Design the outer winding of one phase of a 75 kVA transformer. Its datum is the coil's centre: x along the core, y to the rear, z toward the end where the leads come out.

- Supply: 380 V three-phase in star, 50 Hz, 114 A. The leg holds 134 cm² of steel and should work at about 1.5 T.
- Current density: 3.2 A/mm² at most.
- It is wound over supports that give it an inside of 166.6 x 206.6 mm with corners of 34.3 mm radius.
- The next coil is 200 mm away along x, and at least 10 mm of air must remain between them.
- The core window is 340 mm high, and each end needs at least 28 mm for insulation and blocks.
- The start joins a copper bar at x 15, y -152, the finish a cable at x -15, y -172. Both leads end at z 128.

The turns follow from the core. A phase sees 380 / √3 = 219 V, and a turn gives 4.44 × 50 × 1.5 × 0.0134 = 4.5 V, so there are 49.

For 114 A I take two enamelled copper strips of 10 x 2.12 mm in hand. Together they have 42 mm² and run at 2.7 A/mm². Two thin strips also bend round the corners more easily than one thick one.

They are wound in four layers with aramid paper between. Copper and paper take 9.2 mm, and I allow 11 for enamel and the sleeved ends. The coil is then 188.6 mm wide, which leaves 11.4 mm to its neighbour. It is 280 mm high, so each end has 30 mm.

An even number of layers brings start and finish out at the same end. Both leads rise clear of the turns, run forward and bend back to z 128, where they can be joined in the open. Varnish, dipped and baked, bonds the turns against hum.

CAD program (OpenSCAD, mm):

```openscad
// Primary winding.

$fn = 192;

LEG = 100;
STACK = 140;
PRIMARY = [33.3, 44.3];
WINDING_H = 280;
RING_H = 10;
CORNER = 1;
COIL_H = WINDING_H + 2 * RING_H;
BOARD_Y = -210;
TAIL_STUD = 38;
LEAD_W = 21;
LEAD_T = 3;
LEAD_X = 15;
LEAD_OUT = COIL_H / 2 + 6.5;
LEAD_END = 128;
START_Y = -152;
FINISH_Y = BOARD_Y + TAIL_STUD;
eps = 0.01;

// One side of the bent sheet, at distance d outside its middle line.
function bent_side(p, r, d) = [
    [p[0][0] + d, p[0][1]],
    for (a = [0 : 360 / $fn : 90])
        [p[1][0] - r + (r + d) * cos(a), p[1][1] - r + (r + d) * sin(a)],
    for (a = [90 : 360 / $fn : 180])
        [p[2][0] + r + (r + d) * cos(a), p[2][1] - r + (r + d) * sin(a)],
    [p[3][0] - d, p[3][1]]
];

// Section of a sheet of thickness t, bent along this middle line:
// up, across towards -x, and down again.
module bent(t, points) {
    outer = bent_side(points, 1.5 * t, t / 2);
    inner = bent_side(points, 1.5 * t, -t / 2);
    polygon(concat(outer, [for (i = [len(inner) - 1 : -1 : 0]) inner[i]]));
}

module rounded_outline(out) {
    offset(r = out + CORNER)
        square([LEG - 2 * CORNER, STACK - 2 * CORNER], center = true);
}

module coil_layer(layer, height) {
    linear_extrude(height = height, center = true)
        difference() {
            rounded_outline(layer[1]);
            rounded_outline(layer[0]);
        }
}

// Where the start leaves the innermost layer, and the finish the outermost.
function winding_ends(layer) = [
    [LEAD_X, -STACK / 2 - layer[0] - LEAD_T / 2],
    [-LEAD_X, -STACK / 2 - layer[1] + LEAD_T / 2]
];

module lead(x, y, reach) {
    translate([x, 0, 0])
        rotate([90, 0, 90])
            linear_extrude(height = LEAD_W, center = true)
                bent(LEAD_T, [
                    [y, WINDING_H / 2 - eps],
                    [y, LEAD_OUT],
                    [reach, LEAD_OUT],
                    [reach, LEAD_END]
                ]);
}

layer = PRIMARY;
ends = winding_ends(layer);
reaches = [START_Y, FINISH_Y];

union() {
    coil_layer(layer, WINDING_H);
    for (i = [0, 1])
        lead(ends[i][0], ends[i][1], reaches[i]);
}
```
